- Front middle section of a mobile robot's hull; it carries the forward sensors. 40 a year, indoors, with knocks and dust.
- Datum: hull middle at floor level, front at −y, z up.
- Outer surface: bowed, furthest forward at y −332, z 135; top at z 266.
- Corner sections meet it at x ±167. Their backing strips lie 3.2 mm under the outer surface, at z 84–120 and 192–266, for bonding.
- Floor plate: top at z 76.35, screws from below at x ±45, y −277.
- Deck: 3 mm sheet, flush with the top, front edge at y −220.
- Lidar: 82 mm base on a 1.5 mm guard foot at (0, −264, 272); M3 threads at x ±20, cable 20 mm behind its centre. It must not wobble.
- Depth camera, 90 x 25 x 25: front at y −305, z 212, M3 threads in its back at x ±22.5; 6 mm window, 96 x 21, before it.
- Two M16 sonars at x ±148, z 143, seated at y −322.

The shape is double-curved and full of sensor seats, and 40 a year will not pay for a mould. So it is printed in tough resin and painted.

The wall is 3 mm, which leaves 0.2 mm for glue over the corners' strips. It thickens where something is mounted and behind the scoop. Beside the rib under the lidar the brow cuts into it from outside, and leaves only about 1.5 mm along the brow's lower edge; that is its weak spot for knocks. It must be backed there with 1.5 mm more on the inside, from the rib out to x ±155, just short of the corners' strips. The lidar stands on an 86 mm boss, 14 mm thick, so M3x20 screws from below pass the boss and guard and still find about 4.5 mm of thread. Two lugs, 16 mm wide, tie the nose straight to the floor plate, so the lidar does not depend on the bonded seams alone.

A 4 mm tab behind the camera takes its screws. The window's slot flares by 14° a side beyond the glass, to keep its edges out of the picture. Each sonar has a 6 mm seat and a cone opening from 22 to about 34 mm, so the sound leaves freely. A 6 mm ledge carries the deck's front edge. The shallow brow and the scoop below are styling.

The part in build123d (millimetres):

```python
"""Hull nose. Carries lidar, depth camera and sonars; it has a sunk brow above and a scoop below, and two lugs on the floor plate."""

import math
from functools import cache
from build123d import *

CLEAR = {2: 2.4, 2.5: 2.9, 3: 3.4, 4: 4.5, 5: 5.5, 6: 6.6, 8: 9}  # clearance holes
TAPPING_PILOT = 2.3
UP, DOWN = (Align.CENTER, Align.CENTER, Align.MIN), (Align.CENTER, Align.CENTER, Align.MAX)


def grid(x, y):
    """The corners of a rectangle about the origin."""
    return [(i * x / 2, j * y / 2) for i in (-1, 1) for j in (-1, 1)]


def facing(at, way, x_dir=None):
    """A place at a point, whose z points that way."""
    return Plane(at, x_dir=x_dir or ((0, 1, 0) if abs(way[0]) > 0.9 else (1, 0, 0)), z_dir=way).location


def bores(face, points, diameter, depth):
    """Round holes that go down from a face."""
    with Locations(*[face * Pos(*p) for p in points]):
        Cylinder(diameter / 2, depth, align=DOWN, mode=Mode.SUBTRACT)


FAR = 900  # beyond any piece
POST = 9


def rounded(s, depth, how):
    """Rows that close the end s over depth: a "dome", or a barrel about "y"."""
    x, y0, y1, z0, z1, n, mid = s
    y, out = (y0 + y1) / 2, []
    for f in (0.12, 0.2, 0.3, 0.4, 0.5, 0.6, 0.7, 0.8, 0.87, 0.93, 0.97, 0.99, 1):
        fy = f if how == "dome" else 1 - 0.25 * (1 - f) ** 3
        out.append((x + depth * (1 - math.sqrt(1 - f * f)), y + (y0 - y) * fy, y + (y1 - y) * fy, mid + (z0 - mid) * f, mid + (z1 - mid) * f, n, mid))
    return out


def even(rows):
    """Rows at even steps, on curves that pass through the given ones and never overshoot them."""
    flat = [(*r[:5], *(r[5] if isinstance(r[5], tuple) else (r[5], r[5])), r[6]) for r in rows]
    steps = [math.hypot(b[0] - a[0], max(abs(v - u) for u, v in zip(a[1:5], b[1:5]))) for a, b in zip(flat, flat[1:])]
    rates = [[(v - u) / h for u, v in zip(a, b)] for a, b, h in zip(flat, flat[1:], steps)]
    slopes = [rates[0], *([2 * p * q / (p + q) if p * q > 0 else 0 for p, q in zip(a, b)] for a, b in zip(rates, rates[1:])), rates[-1]]
    out, count = [], min(max(round(sum(steps) / 15), 14), 40)
    for i in range(count):
        s, k = i * sum(steps) / (count - 1), 0
        while k < len(steps) - 1 and s > steps[k]:
            s, k = s - steps[k], k + 1
        t, h = s / steps[k], steps[k]
        r = [(1 + 2 * t) * (1 - t) ** 2 * a + t * (1 - t) ** 2 * h * p + t * t * (3 - 2 * t) * b + t * t * (t - 1) * h * q for a, b, p, q in zip(flat[k], flat[k + 1], slopes[k], slopes[k + 1])]
        out.append((*r[:5], (r[5], r[6]), r[7]))
    return out


def laid(rows, wall, start=None, end=None):
    """The rows to loft through: drawn in by the wall, and closed or run past at the ends."""
    if wall:
        near = [(rows[max(k - 1, 0)], rows[min(k + 1, len(rows) - 1)]) for k in range(len(rows))]
        rows = [(r[0], *(r[i] + wall * math.hypot(1, (b[i] - a[i]) / (b[0] - a[0])) * (1 if i % 2 else -1) for i in range(1, 5)), *r[5:]) for r, (a, b) in zip(rows, near)]
    for way, how in ((1, start), (-1, end)):
        first, rest = (rows[0], rows[1:]) if way > 0 else (rows[-1], rows[-2::-1])
        first = (first[0] + way * (wall if how else -0.5 * bool(wall)), *first[1:])
        rows = ((rounded(first, way * (how[0] - wall), how[1]) if how and how[0] else [first]) + list(rest))[::way]
    return even(rows)


def block(x0, x1, y0, y1, z0, z1):
    return Solid.make_box(x1 - x0, y1 - y0, z1 - z0, Plane((x0, y0, z0)))


def rods(face, points, diameter=POST, length=FAR):
    """Round posts that stand on a face."""
    return [Solid.make_cylinder(diameter / 2, length, Plane(face * Pos(*p))) for p in points]


def prism(sketch, length):
    return Solid.extrude(sketch.face(), sketch.face().normal_at() * length)


def outline(plane, *corners):
    """A flat shape through corners (x, y) or (x, y, radius)."""
    with BuildSketch(plane) as sketch:
        points = [c[:2] for c in corners]
        Polygon(*(points if sum(a[0] * b[1] - b[0] * a[1] for a, b in zip(points, points[1:] + points[:1])) > 0 else points[::-1]), align=None)
        for corner in corners:
            if len(corner) > 2:
                fillet(sketch.vertices().sort_by_distance(corner[:2])[0], corner[2])
    return sketch.sketch


def paired(*corners):
    """The corners of one side, then their mirror images back along the other."""
    return [*corners, *((-c[0], *c[1:]) for c in corners[::-1] if c[0])]


def hollow(outer, room, *posts):
    """A shell: the outer body less the room inside, in which posts and lugs are left standing."""
    add(outer)
    add(room.cut(*posts) if posts else room, mode=Mode.SUBTRACT)


def pilots(face, points, depth=9):
    bores(face, points, TAPPING_PILOT, depth)


def from_behind(y):
    """A face that looks to the rear; points on it read (z, x)."""
    return facing((0, y, 0), (0, 1, 0), (0, 0, 1))


def from_front(y):
    """A face that looks to the front; points on it read (z, -x)."""
    return facing((0, y, 0), (0, -1, 0), (0, 0, 1))


def both(*spots):
    """Points (z, x) on both sides of the middle."""
    return [(z, s * x) for z, x in spots for s in (-1, 1)]


SHEET_3 = 3
PLATE_6 = 6.35
BASE_TOP = 266
BASE_SIDE = 263
BASE_WALL = 3
HULL = ((0, 332, 50, 266, 80, 38), (100, 330, 50, 266, 80, 38), (175, 325, 50, 266, 78, 38), (212, 319, 52, 266, 74, 39), (235, 311, 55, 262, 72, 40), (250, 302, 59, 252, 69, 41), (BASE_SIDE, 292, 65, 235, 66, 42))
HULL_WIDEST = 135
NOSE_X = 167
BROW_Z, BROW_SHIFT = 243, (1.7, 0.35)  # above this line the ends are set back and down
BROW_RIB, FIELD_SHIFT = (92, 74), (0.8, 0.15)  # half widths of the rib that runs up to the lidar; it and the field round the camera are set back less
NOSE_SCREWS = ((-45, -277), (45, -277))  # they tie the nose, and so the lidar, to the floor plate
DECK_X = 226
DECK_Y = 220
DECK_SCREWS = grid(438, 300)
FLOOR_Z, FLOOR_X, FLOOR_Y = 70, 228, 286  # floor plate
FLOOR_TOP = FLOOR_Z + PLATE_6
LUG_X, LUG_YS, LUG_T = 207, (95, 185), 6
SONAR_X, SONAR_Z, SONAR_Y = 148, 143, -322
EYE_SLOT, BASE_CAMERA_Z, BASE_CAMERA_Y = (96, 21), 212, -305
CAMERA_SCREWS = ((-22.5, 0), (22.5, 0))
WINDOW_T = 6
LIDAR_Y = -264
LIDAR_Z = 272
LIDAR_SCREWS = ((-20, 0), (20, 0))


def hull_outline(x, y0, y1, z0, z1, corners, mid):
    """The hull's section: flat top and bottom, and bowed ends that are widest at mid."""
    (top, low), k, edges = corners, 0.6, []
    for y, s in ((y1, 1), (y0, -1)):
        edges += [Edge.make_bezier((x, y - s * run, z), (x, y - s * run * (1 - k), z), (x, y, mid + (z - mid) * k), (x, y, mid)) for z, run in ((z1, top), (z0, low))]
    return Wire(edges + [Edge.make_line((x, y0 + run, z), (x, y1 - run, z)) for z, run in ((z1, top), (z0, low))])


@cache
def hull(wall=0.0):
    rows = [(x, -half, half, low, top, (a - wall, b - wall), HULL_WIDEST) for x, half, low, top, a, b in HULL]
    return Solid.make_loft([hull_outline(*row) for row in laid([(-r[0], *r[1:]) for r in rows[:0:-1]] + rows, wall)])


@cache
def hull_shell():
    """The whole hull, open below, at the sides and for the deck, which lies on a ledge."""
    lugs = [block(*sorted((s * x0, s * 248)), t * y - 9, t * y + 9, z0, FLOOR_TOP + LUG_T) for s in (-1, 1) for t in (-1, 1) for y in LUG_YS for x0, z0 in ((LUG_X - 8, FLOOR_TOP), (FLOOR_X + 4, 40))]
    ledge = block(-DECK_X - 6, DECK_X + 6, -DECK_Y - 8, DECK_Y + 8, BASE_TOP - 7, BASE_TOP + 5)
    under_deck = Pos(Z=BASE_TOP - SHEET_3)
    with BuildPart() as shell:
        hollow(hull(), hull(BASE_WALL), ledge, *lugs)
        add(block(-DECK_X - 0.5, DECK_X + 0.5, -DECK_Y - 0.5, DECK_Y + 0.5, BASE_TOP - SHEET_3, FAR), mode=Mode.SUBTRACT)
        add(block(-DECK_X + 10, DECK_X - 10, 6 - DECK_Y, DECK_Y - 6, BASE_TOP - 20, FAR), mode=Mode.SUBTRACT)
        add(prism(outline(Plane.XY, *paired((FLOOR_X + 2, -FLOOR_Y - 11, 42), (FLOOR_X + 2, FLOOR_Y + 11, 42))), FLOOR_Z - 1), mode=Mode.SUBTRACT)
        bores(Pos(Z=FLOOR_TOP + LUG_T), [p for y in LUG_YS for p in grid(2 * LUG_X, 2 * y)], CLEAR[4], LUG_T)
        add(rods(under_deck * Rot(X=180), DECK_SCREWS, POST, 11))
        pilots(under_deck, DECK_SCREWS, 8)
    return shell.part


def brow(rib=False):
    """What is taken off above the brow's line. The nose keeps a rib under the lidar, and there the line dips round the camera."""
    front, (foot, head), top = Plane.XZ.offset(DECK_Y + 12), BROW_RIB, BASE_TOP + 5
    sunk = lambda corners, shift: prism(outline(front, *corners), 120) - hull().moved(Pos(0, shift[0], -shift[1]))
    if not rib:
        return [sunk(paired((FAR / 2, BROW_Z), (FAR / 2, top)), BROW_SHIFT)]
    facets = [sunk([(s * foot, BROW_Z, 10), (s * FAR / 2, BROW_Z), (s * FAR / 2, top), (s * head, top)], BROW_SHIFT) for s in (-1, 1)]
    return [*facets, sunk(paired((108, 187, 25), (160, BROW_Z + 2), (160, top)), FIELD_SHIFT)]


def hull_end():
    """The middle of an end, drawn as the front one."""
    return hull_shell() & block(-NOSE_X, NOSE_X, -FAR, 0, 0, FAR)


def slot_at(y, z, size):
    """A slot that looks to the front."""
    with BuildSketch(Plane.XZ.offset(-y)) as sketch:
        with Locations((0, z)):
            SlotOverall(*size)
    return sketch.sketch


scoop = outline(Plane.XZ.offset(FLOOR_Y + 14), *paired((142, 40), (140, 52), (108, 76, 20)))
camera = (block(-34, 34, BASE_CAMERA_Y + 25, BASE_CAMERA_Y + 29, BASE_CAMERA_Z - 10, BASE_TOP), block(-34, 34, BASE_CAMERA_Y + 18, BASE_CAMERA_Y + 29, BASE_CAMERA_Z + 14, BASE_TOP),
          prism(slot_at(BASE_CAMERA_Y - 0.5, BASE_CAMERA_Z, [v + 14 for v in EYE_SLOT]), 30))
sonars = rods(from_front(SONAR_Y + 6), both((SONAR_Z, SONAR_X)), 37)
lugs = [block(x - 8, x + 8, -FAR, y + 7, FLOOR_TOP, FLOOR_TOP + 14) for x, y in NOSE_SCREWS]
with BuildPart() as nose:
    add(hull_end())
    add([pad & hull(BASE_WALL / 2) for pad in (*camera, *sonars, *lugs, block(-146, 146, -FAR, -FLOOR_Y - 9, 40, FLOOR_Z + 10))])
    for cut in brow(rib=True):
        add(cut, mode=Mode.SUBTRACT)
    add(prism(scoop, 60), mode=Mode.SUBTRACT)
    with Locations((0, LIDAR_Y, LIDAR_Z)):
        Cylinder(43, 14, align=DOWN)
    add(Solid.make_cone(36, 43, 22, Plane((0, LIDAR_Y, LIDAR_Z - 14 - 22))) - hull(BASE_WALL - 0.5))  # the pedestal runs down into the brow
    bores(Pos(0, LIDAR_Y, LIDAR_Z), LIDAR_SCREWS, CLEAR[3], 20)
    bores(Pos(0, LIDAR_Y, LIDAR_Z), [(0, 20)], 8, 20)
    extrude(slot_at(BASE_CAMERA_Y, BASE_CAMERA_Z, EYE_SLOT), WINDOW_T, mode=Mode.SUBTRACT)
    extrude(slot_at(BASE_CAMERA_Y - WINDOW_T, BASE_CAMERA_Z, EYE_SLOT), 20, taper=-14, mode=Mode.SUBTRACT)
    bores(from_behind(BASE_CAMERA_Y + 29), [(BASE_CAMERA_Z, u) for u, _ in CAMERA_SCREWS], CLEAR[3], 4)
    bores(from_front(SONAR_Y), both((SONAR_Z, SONAR_X)), 16.3, 10)
    with Locations(*[from_front(SONAR_Y) * Pos(*p) for p in both((SONAR_Z, SONAR_X))]):
        Cone(11, 21, 9, align=UP, mode=Mode.SUBTRACT)
    pilots(Pos(Z=FLOOR_TOP) * Rot(Y=180), NOSE_SCREWS)

result = nose.part
```
